- The end of a robot arm, Ø82: grippers bolt to it, and people take hold of it to teach. z = 0 is the last joint's seam, the tool towards −z.
- Tool: ISO 9409-1-50-4-M6, face no further than z −60. Peak 34 Nm.
- Behind it, a ring with its face at z −14: pilot Ø53.96, 3 long; six M3 screws on Ø61 from 15°, reaching z −21.2; Ø3 dowel on Ø61 at 165°.
- Light ring, bore 68.1, z −14.1 to −18, over an LED strip 3 wide; leads pass inward at 270°. Its front is bonded to this piece, and an O-ring in the face of the ring behind seals its back.
- Circuit board Ø53, 1.6 thick, four M2.5 on Ø46 from 45°; plugs hang 6.3 below it.
- An M8 socket and two buttons on the side, each with an M10 × 0.75 thread 6 long and a hexagon of 12 for a socket spanner.
- IP66. 300 a year.

The standard fixes the front: Ø63 boss, Ø31.5 recess, four M6 on Ø50 and a 6 mm pin hole. All these holes are blind, so tool changes can't let water in. I turn the piece from 6061 and tumble it for the hands that hold it.

At the back a Ø67.9 spigot carries strip and light ring. Inside, the board rests on a ledge at z −22, and below it a Ø40 well gives room for plugs and leads. The well ends at z −41, 3 mm behind the standard recess; the tool face comes to z −50. Between the drilled ends of the M6 holes and the well 2.5 mm of metal remains.

Socket and buttons sit side by side at 0° and ±30°, at z −32. Each has a flat spot face of Ø18, so the fitting's gasket seals and a spanner fits. The ledge is lowered by 1 mm between the board's screws.

The part in build123d (millimetres):

```python
"""Tool flange."""

import math
from collections import namedtuple
from types import SimpleNamespace
from build123d import *

PINCH = 0.3  # a gap beside a bearing's inner ring in the joint, not in this piece
EDGE = 0.4  # broken edge and lead-in
PITCH = {2: 0.4, 2.5: 0.45, 3: 0.5, 4: 0.7, 5: 0.8, 6: 1}
TAP_DRILL = {2: 1.6, 2.5: 2.05, 3: 2.5, 4: 3.3, 5: 4.2, 6: 5}
DOWEL_D = 3
DOWEL_L = 8
DOWEL_HOLE = 4.5
TIGHT = DOWEL_D - 0.02
Screws = namedtuple("Screws", "m length pcd count first")  # a circle of screws; first: the angle of the first
Holes = namedtuple("Holes", "name places z up d depth kind extra mouth", defaults=("drill", None, 0))  # up: the way their mouths look; mouth: its chamfer
NECK_STEP = 0.5
SEAL_H = 2
CUP_Z = 19.5
COVER_PILOT = 4
COVER_T = 7
SPLINE_GRIP = 11.3
CLIP_LAND = 1.1
CLIP_GROOVE = 0.7
CAM_PILOT = 3
SEAL_COLLAR = 7
FRONT_W = 7
COLLAR = 1.7
REAR_LIP = 1
WASHER_GAP = 0.5
WINDING_GAP = 1
BRAKE_RECESS = 1
BRAKE_T = 13
ENCODER_GAP, MOTOR_RING_T, HEAD_T, OUTPUT_RING_T, FOOT_OF_HEAD = 0.5, 2.5, 4, 2, 4.8
RIM_LAND = 1.2
PILLARS = Screws(2.5, 26, 55, 3, 60)


class Size(SimpleNamespace):
    """One joint size, with the heights of its stack worked out from the output to the cap."""

    def __init__(s, **sizes):
        super().__init__(**sizes)
        s.rim_z, s.gasket = s.length - s.cap_h, s.d - 2 * RIM_LAND
        s.neck_d, s.seal = s.d - NECK_STEP, s.spigot + 2 * SEAL_H
        s.neck = Pos(s.neck_len, 0, s.neck_z) * Rot(0, 90, 0)
        s.access = s.flange_screws._replace(first=s.access_angle)
        s.clamp_z = CUP_Z + s.boss_t
        s.cover_z = s.ring_z + s.ring_w
        s.can_z = s.cover_z + COVER_T
        s.ring_seat = s.ring_z + SPLINE_GRIP
        s.recess_z = s.cover_z + COVER_PILOT + PINCH
        s.front_z = s.recess_z + CLIP_LAND + CLIP_GROOVE
        s.shaft_z = s.front_z - CAM_PILOT
        s.cam_z = s.ring_z - 0.5
        s.track_z = s.cam_z - SEAL_COLLAR
        s.rotor_z = s.front_z + FRONT_W + COLLAR
        s.winding_z = s.rotor_z + s.stack + s.end_turn
        s.floor_z = s.winding_z + WINDING_GAP
        s.brake_z = s.floor_z + s.floor
        s.rear_z = s.brake_z - REAR_LIP - WASHER_GAP - s.rear[2]
        s.can_top = s.brake_z + BRAKE_RECESS
        s.encoder_z = s.brake_z + BRAKE_T + ENCODER_GAP
        s.shaft_top = s.encoder_z + MOTOR_RING_T
        s.head_z, s.head = s.shaft_top + ENCODER_GAP, s.brake_screws.pcd + FOOT_OF_HEAD
        s.tube_top = s.head_z + HEAD_T + ENCODER_GAP + OUTPUT_RING_T
        s.board_z = s.can_top + PILLARS.length


SMALL = Size(
    name="Small", d=82, length=120, cap_h=15, cap_flat=72, cap_bevel=2.5, neck_z=56, neck_len=54, cap_screws=Screws(3, 16, 74, 4, 45),
    spigot=75, neck_hole=44, flange_screws=Screws(3, 14, 68, 6, -1.5), link_screws=Screws(4, 20, 54, 8, 22.5), access_d=7.4, access_angle=30,
    mouth=76.5, gear_seat=64, rim=67, mouth_screws=Screws(3, 16, 70, 6, 0), bearing_screws=Screws(2.5, 8, 70, 3, 45), mouth_dowel=75,
    main=(30, 55), hub_screws=Screws(4, 20, 23, 4, 0), hub_pins=Screws(DOWEL_D, DOWEL_L, 24, 2, 45),
    gear=14, ratio=100, boss=23, boss_bore=11, boss_t=2.4, clamp=24.5, cup=35.6, ring=50, ring_pilot=38, ring_z=37, ring_w=6,  # cup set size 14
    cup_screws=Screws(3, 12, 17, 8, 22.5), ring_screws=Screws(3, 20, 44, 6, 0), cam_screws=Screws(2, 16, 16, 4, 45),
    stator=50, stator_bore=31, stack=13, end_turn=3.5, winding_bore=37, rotor_seat=19.5, lead_r=23,
    shaft_bore=12, front=(20, 32, 7), rear=(17, 26, 5), square=15, journal=14,
    tube=11, tube_bore=9, tube_seal=22, tail=(10, 15, HEAD_T), bunch=2.3, grip=3, pairs=1,
    can=60, floor=5.5, can_screws=Screws(3, 35, 55, 4, 45), brake=38, brake_screws=Screws(2.5, 25, 32, 3, 60),
    rated=14, peak=34, speed=180)  # the gear's limits; the motor gives 0.38 x 100 x 0.65 = 25
LIGHT_Z, LIGHT_W, TOOL_L, TOOL_BOSS_H, TOOL_EDGE = -14, 4, 44, 6, 1
TOOL_BOSS, TOOL_RECESS, TOOL_RECESS_H, TOOL_PIN = 63, 31.5, 6, 6  # ISO 9409-1-50-4-M6
TOOL_SCREWS = Screws(6, 8, 50, 4, 45)  # ISO 9409-1-50-4-M6
TOOL_FACE = -TOOL_L - TOOL_BOSS_H
TOOL_SPIGOT = 68
TOOL_PLAY = 0.1
TOOL_ROOM = 54
TOOL_PILOT = 3
TOOL_LEDGE = -22
TOOL_WELL = 40
TOOL_FLOOR = -41
FLANGE_SCREWS, TOOL_BOARD_SCREWS = Screws(3, 14, 61, 6, 15), Screws(2.5, 6, 46, 4, 45)
TOOL_DOWEL = Screws(DOWEL_D, DOWEL_L, FLANGE_SCREWS.pcd, 1, 165)
FITTING_Z, FITTING_R, FITTING_M, FITTING_PITCH, FITTING_L, FITTING_HOLE = -32, 39, 10, 0.75, 6, 5
FITTING_SPOT = 18
FITTING_ANGLES = (0, 30, -30)  # tool socket and two teaching buttons
STRIP_ANGLE = 270
STRIP_NOTCH = 3
RELIEF_R, RELIEF_W, RELIEF_H, RELIEF_ANGLE = 22.5, 8, 1, 48  # the ledge is cut back between the board's screws


def outline(corners):
    """The (radius, z) points of a turned section from its corners (diameter, z, chamfer)."""
    points, out = [Vector(c[0] / 2, c[1]) for c in corners], []
    for k, corner in enumerate(corners):
        here, sides = points[k], (points[k - 1], points[(k + 1) % len(points)])
        out += [here + (side - here).normalized() * corner[2] for side in sides] if corner[2:] else [here]
    return [(p.X, p.Y) for p in out]


def section(corners, plane=Plane.XZ):
    with BuildSketch(plane) as sketch:
        Polygon(*outline(corners), align=None)
    return sketch.sketch


def polar(radius, angle):
    return radius * math.cos(math.radians(angle)), radius * math.sin(math.radians(angle))


def places(circle):
    return [polar(circle.pcd / 2, circle.first + 360 * k / circle.count) for k in range(circle.count)]


def tapped(name, circle, z, up, depth):
    """Threads of that depth, drilled four pitches deeper."""
    return Holes(name, places(circle), z, up, circle.m, depth, "tap", depth + 4 * PITCH[circle.m])


def reamed(name, spots, z, up, d, depth=DOWEL_HOLE):
    return Holes(name, spots, z, up, d, depth, "ream", (round(d) - 0.2, depth + 0.6))


def drill(groups, face=Location()):
    """Cuts groups of holes into the piece that is being built."""
    for h in groups:
        steps = [(h.d, h.depth)]
        if h.extra:
            steps.append((TAP_DRILL[h.d], h.extra) if h.kind == "tap" else h.extra)
        with Locations(*[face * Pos(x, y, h.z) * Rot(90 - 90 * h.up, 0, 0) for x, y in h.places]):
            for d, depth in steps:
                Cylinder(d / 2, depth, align=(Align.CENTER, Align.CENTER, Align.MAX), mode=Mode.SUBTRACT)
            if h.mouth:
                Cone(0, h.d / 2 + h.mouth, h.d / 2 + h.mouth, align=(Align.CENTER, Align.CENTER, Align.MAX), mode=Mode.SUBTRACT)


def radial(angle, radius, z):
    """A face that looks outward."""
    return Rot(0, 0, angle) * Pos(radius, 0, z) * Rot(0, 90, 0)


def cut_strip_notch():
    """The way for the strip's leads, through the wall of the spigot."""
    with BuildSketch(Plane.XY.offset(LIGHT_Z)) as notch:
        with PolarLocations(TOOL_SPIGOT / 2, 1, STRIP_ANGLE):
            Rectangle(TOOL_SPIGOT - TOOL_WELL, STRIP_NOTCH)
    extrude(notch.sketch, amount=-TOOL_PILOT, mode=Mode.SUBTRACT)


def tool_flange_section():
    spigot, recess, shoulder = TOOL_SPIGOT - TOOL_PLAY, TOOL_FACE + TOOL_RECESS_H, LIGHT_Z - LIGHT_W
    return [(0, recess), (TOOL_RECESS, recess), (TOOL_RECESS, TOOL_FACE, 0.5), (TOOL_BOSS, TOOL_FACE, TOOL_EDGE), (TOOL_BOSS, -TOOL_L), (SMALL.d, -TOOL_L, TOOL_EDGE),
            (SMALL.d, shoulder, 0.2), (spigot, shoulder), (spigot, LIGHT_Z, 0.3), (TOOL_ROOM, LIGHT_Z, EDGE), (TOOL_ROOM, TOOL_LEDGE), (TOOL_WELL, TOOL_LEDGE, EDGE),
            (TOOL_WELL, TOOL_FLOOR), (0, TOOL_FLOOR)]


def tool_flange_holes():
    in_face = tapped("tool screws", TOOL_SCREWS, TOOL_FACE, -1, TOOL_SCREWS.length), reamed("tool pin", [polar(TOOL_SCREWS.pcd / 2, 90)], TOOL_FACE, -1, TOOL_PIN, 7)
    return [*(holes._replace(mouth=EDGE) for holes in in_face),
            tapped("flange screws", FLANGE_SCREWS, LIGHT_Z, 1, 8.5), reamed("tool dowel", places(TOOL_DOWEL), LIGHT_Z, 1, TIGHT, DOWEL_L / 2),
            tapped("board screws", TOOL_BOARD_SCREWS, TOOL_LEDGE, 1, 5.5)]


def fitting_holes():
    """For the socket or a button: spot face, thread, its run-out and the way for the leads."""
    middle, thread = [(0, 0)], FITTING_L + 1.5
    return [Holes("spot face", middle, 4, 1, FITTING_SPOT, 4), Holes("thread", middle, 0, 1, FITTING_M, thread), Holes("run-out", middle, 0, 1, FITTING_M - FITTING_PITCH, thread + 1.5),
            Holes("leads", middle, 0, 1, FITTING_HOLE, FITTING_R - TOOL_WELL / 2 + 1)]


def reliefs():
    """The first and last angle of each."""
    return [(90 * k - RELIEF_ANGLE / 2, 90 * k + RELIEF_ANGLE / 2) for k in range(TOOL_BOARD_SCREWS.count)]


with BuildPart() as flange:
    revolve(section(tool_flange_section()), Axis.Z)
    with BuildSketch(Plane.XY.offset(TOOL_LEDGE)):
        for first, last in reliefs():
            SlotArc(Edge.make_circle(RELIEF_R, start_angle=first, end_angle=last), RELIEF_W)
    extrude(amount=-RELIEF_H, mode=Mode.SUBTRACT)
    drill(tool_flange_holes())
    for angle in FITTING_ANGLES:
        drill(fitting_holes(), radial(angle, FITTING_R, FITTING_Z))
    cut_strip_notch()

result = flange.part
```
